- This piece closes each end of a mobile robot's welded steel chassis and carries the bumper.
- Datum: its middle, at half height.
- Two rails, 40 mm wide and 80 high, butt against its inner face at 240 mm to each side.
- A bumper plate lies flat on its outer face, 40 mm beyond the rails' ends. The plate is flat to 460 mm each side and has M6 screws at ±300 mm, at half height.
- A lower panel hangs from its underside on M6 screws at ±100 mm.
- At the front end, a post 80 mm wide is welded under the middle and pulls down with 5 kN at worst, from a lift.
- Outdoor dust and splashes.
- Two per robot, 40 a year.

The rails set the height at 80 mm and the bumper plate sets the depth at 40, so standard 80 x 40 box in S235 fits without packing. I saw it to 840 mm, which backs most of the plate and leaves 120 mm beyond each bumper screw.

The post's 5 kN acts midway between rails 480 mm apart: 5,000 x 480 / 4 = 0.6 kN m. With a 3 mm wall the section modulus is about 13,300 mm³, so the stress is 45 MPa. The wall is too thin for lasting M6 threads, so all four screw points get rivet nuts in 9 mm holes. The holes are countersunk to 11 mm, which keeps the nuts' heads flush and lets the bumper plate lie flat. A jig drills both faces, and the same piece fits front and rear.

The model, in FreeCAD:

```python
"""End member."""

import FreeCAD as App
import Part
from FreeCAD import Vector

RIVET_NUT = (9, 11, 14)
RAIL_H = 80
RAIL_W = 40
RAIL_WALL = 3
END_Y = 420
SPACER_Y = 100
RECESS_SCREW_Y = 300
Y = Vector(0, 1, 0)
Z = Vector(0, 0, 1)


def rounded_bar(length, width, height, radius):
    bar = Part.makeBox(length, width, height, Vector(-length / 2, -width / 2, -height / 2))
    return bar.makeFillet(radius, [e for e in bar.Edges if e.BoundBox.XLength > length / 2])


def box_section(length, width, height, wall):
    outer = rounded_bar(length, width, height, 1.5 * wall)
    inner = rounded_bar(length, width - 2 * wall, height - 2 * wall, 0.5 * wall)
    return outer.cut(inner)


def countersunk_hole(radius, sink_radius, depth, point, way):
    """A 90 degree countersunk hole that runs from the point the given way."""
    hole = Part.makeCylinder(radius, depth, point, way)
    sink = Part.makeCone(sink_radius, radius, sink_radius - radius, point, way)
    return hole.fuse(sink)


length = 2 * END_Y
width = RAIL_W
height = RAIL_H
nuts = [(Vector(x, 0, -height / 2), Z) for x in (-SPACER_Y, SPACER_Y)]
nuts += [(Vector(x, -width / 2, 0), Y) for x in (-RECESS_SCREW_Y, RECESS_SCREW_Y)]

part = box_section(length, width, height, RAIL_WALL)
for point, way in nuts:
    part = part.cut(countersunk_hole(RIVET_NUT[0] / 2, RIVET_NUT[1] / 2, RAIL_WALL, point, way))

result = part.removeSplitter()
Part.show(result)
```
